Inside a toy robot, this shaft with its pinion carries a slow drive from one side of the body to the other, at 15 rpm and up to 0.24 N m. Distances run along its axis from the right-hand seat. A fixed pin, 3.4 mm across and 5.6 mm long, stands on that seat. A 25-tooth acetal gear, module 0.8 and 20°, lies at 16.0 mm centres from 0.2 to 5.6 mm; a larger gear on the same centre, 25.7 mm over its teeth, follows up to 10.0 mm. A loose gear with a 4.9 mm bore sits from 22.5 to 27.0 mm, then a clutch spider with a hexagon hole of 4 mm across flats to 30.5 mm, which brings in the torque. A bearing of 2.7 mm runs from 30.7 to 34.2 mm, where it opens into a dimple in the body's outside. It runs dry, and 60,000 are made a year.

Centres of 16.0 mm against 25 teeth call for 15 teeth. I mould pinion and shaft in one piece, so no joint has to carry the torque between them. Nylon suits the acetal gear.

The teeth are 4.9 mm wide and stop short of the larger gear. Beside that gear only 3.16 mm of radius is left, and the play takes its share: the shaft can shift 0.1 mm on its pin and the gear 0.08 mm on its own, 0.18 mm together. A shaft of 6.2 mm would clear by just 0.06 mm, and the gear's tips could rub on it. So the shaft is 5.8 mm across, which leaves 0.26 mm.

From there the shaft steps down, so everything slides on from one end: a 4.8 mm journal, a 4 mm hexagon with crush ribs, and a 2.5 mm end pin. The hexagon is the weakest section in torsion, at about 21 MPa. The teeth see 40 N, or about 35 MPa.

A 3.6 mm bore runs on the fixed pin. A narrower core continues inside the shaft and keeps its wall even.

The model, in build123d:

```python
"""Coding pinion."""

from functools import cache
from math import acos, copysign, cos, degrees, pi, radians, sin, sqrt, tan
from build123d import *

def polar(radius, angle, centre=(0, 0)):
    return centre[0] + radius * cos(radians(angle)), centre[1] + radius * sin(radians(angle))


DRAFT, LEAST_DRAFT = 0.7, 0.5
GRIP, LEAD = 2.5, 3  # pegs and sockets are straight for this length, then taper by this angle
FIRM = 0.09
SLIP = 0.06
COARSE = 0.8
CODING_TEETH = 15
CODING_SHAFT, CODING_JOURNAL, CODING_FLATS, CODING_PIN = 5.8, 4.8, 4, 3.4  # the shaft clears the larger gear's tips by more than the play of both
ADDENDUM = 1.05
DEDENDUM = 1.3
BACKLASH = 0.14
SLOW_LEVELS, CODING_HUB, CODING_FLOOR = (11.3, 16.3), 8.3, 12.8  # the loose gear's teeth, and the two ends of its bore
CRADLE_LEVELS, CRADLE_BACK = (-8.6, -4.2), -14


def outline(points):
    """A polygon; a third number rounds its corner."""
    ends = []
    for before, (x, y, *radius), after in zip(points[-1:] + points[:-1], points, points[1:] + points[:1]):
        p = Vector(x, y)
        a, b = ((Vector(*q[:2]) - p).normalized() for q in (before, after))
        half = radians(a.get_angle(b)) / 2
        ends.append([p + a * (radius[0] / tan(half)), p + (a + b).normalized() * radius[0] * (1 / sin(half) - 1), p + b * (radius[0] / tan(half))] if radius else [p])
    edges = []
    for here, there in zip(ends, ends[1:] + ends[:1]):
        edges += [Edge.make_three_point_arc(*here)] if len(here) > 1 else []
        edges.append(Edge.make_line(here[-1], there[0]))
    face = Face(Wire(edges))
    return face if face.normal_at().Z > 0 else -face


def disc(at, d):
    return Face(Wire.make_circle(d / 2, Plane((*at, 0))))


def hexagon(at, flats):
    return outline([polar(flats / sqrt(3), 60 * k, at) for k in range(6)])


def toothed(teeth, module=COARSE, shift=0):
    """A spur gear of 20 degrees with a tooth on +X; each flank is one arc through three points of its involute. Root and tip follow half of the shift, which keeps a land on a pinion's tip."""
    pitch = module * teeth / 2
    base, root, tip = pitch * cos(radians(20)), pitch - (DEDENDUM - shift / 2) * module, pitch + (ADDENDUM + shift / 2) * module

    def half(r):
        press = acos(min(base / r, 1))
        return degrees((pi / 2 - BACKLASH + 2 * shift * tan(radians(20))) / teeth + tan(radians(20)) - radians(20) - tan(press) + press)

    edges = []
    for k in range(teeth):
        at = 360 * k / teeth
        rise, fall = ([polar(r, at + way * half(r)) for r in (root, pitch + shift * module / 2, tip)][::-way] for way in (-1, 1))
        edges += [Edge.make_three_point_arc(*rise), Edge.make_line(rise[2], fall[0]), Edge.make_three_point_arc(*fall), Edge.make_line(fall[2], polar(root, at + 360 / teeth - half(root)))]
    return Face(Wire(edges))


def placed(shape, at, angle=0):
    return Location((*at, 0), angle) * shape


def prism(sketch, z0, z1, draft=DRAFT):
    """The sketch, true to size at z0, drawn to z1 with draft."""
    solids = []
    for face in sketch.faces():
        solid = Solid.extrude(Pos(0, 0, z0) * face, (0, 0, z1 - z0))
        walls = [f for f in solid.faces() if abs(f.normal_at().Z) < 0.5]
        solids.append(solid.draft(walls, Plane((0, 0, z0), z_dir=(0, 0, z1 - z0)), draft) if draft else solid)
    return solids[0] if len(solids) == 1 else Compound(solids)


def pad(sketches, z0, z1, draft=DRAFT, mode=Mode.ADD):
    add([prism(sketch, z0, z1, draft) for sketch in (sketches if isinstance(sketches, list) else [sketches])], mode=mode)


def pocket(sketches, z0, z1, draft=DRAFT):
    """Opens at z0 and narrows toward its floor at z1."""
    pad(sketches, z0, z1, draft, Mode.SUBTRACT)


def post(sketch, z0, z1, draft=LEAST_DRAFT, lead=0.25):
    """A pin that something turns or hangs on, with a lead-in at its tip z1."""
    solid = prism(sketch, z0, z1, draft)
    add(solid.chamfer(lead, None, solid.edges().group_by(Axis.Z)[-1 if z1 > z0 else 0]))


def peg(sketch, z0, z1, free=0):
    """A peg that grips in a socket, whose mouth lies free mm from its root z0."""
    knee = z0 + copysign(free + GRIP, z1 - z0)
    pad(sketch, z0, knee, 0)
    post(sketch, knee, z1, LEAD, 0.2)


def hex_peg(at, flats, z0, z1, angle=0):
    """A peg that carries torque in a hexagon socket, with a crush rib on each flat."""
    peg(placed(hexagon((0, 0), flats - SLIP), at, angle), z0, z1)
    peg(disc(at, flats + FIRM), z0, z1)


@cache
def make_coding_pinion():
    """Carries the clutch spider's turn across the body to the 25-tooth gear. Z runs along the shaft from right to left; the right-hand seat lies at Z = -14.2."""
    low, high = CRADLE_BACK, CRADLE_LEVELS[0] - 0.5
    with BuildPart() as gear:
        pad(toothed(CODING_TEETH), low, high, LEAST_DRAFT)
        pad(disc((0, 0), CODING_SHAFT), high, CODING_HUB - 0.1, 0.5)
        pad(disc((0, 0), CODING_JOURNAL), CODING_HUB - 0.1, CODING_FLOOR, LEAST_DRAFT)
        hex_peg((0, 0), CODING_FLATS, CODING_FLOOR, SLOW_LEVELS[1])
        post(disc((0, 0), 2.5), SLOW_LEVELS[1], 19.8)
        pocket(disc((0, 0), CODING_PIN + 0.2), low, high + 1, LEAST_DRAFT)
        pocket(disc((0, 0), 2.8), high + 1, 6, LEAST_DRAFT)
    return gear.part


result = make_coding_pinion()
```
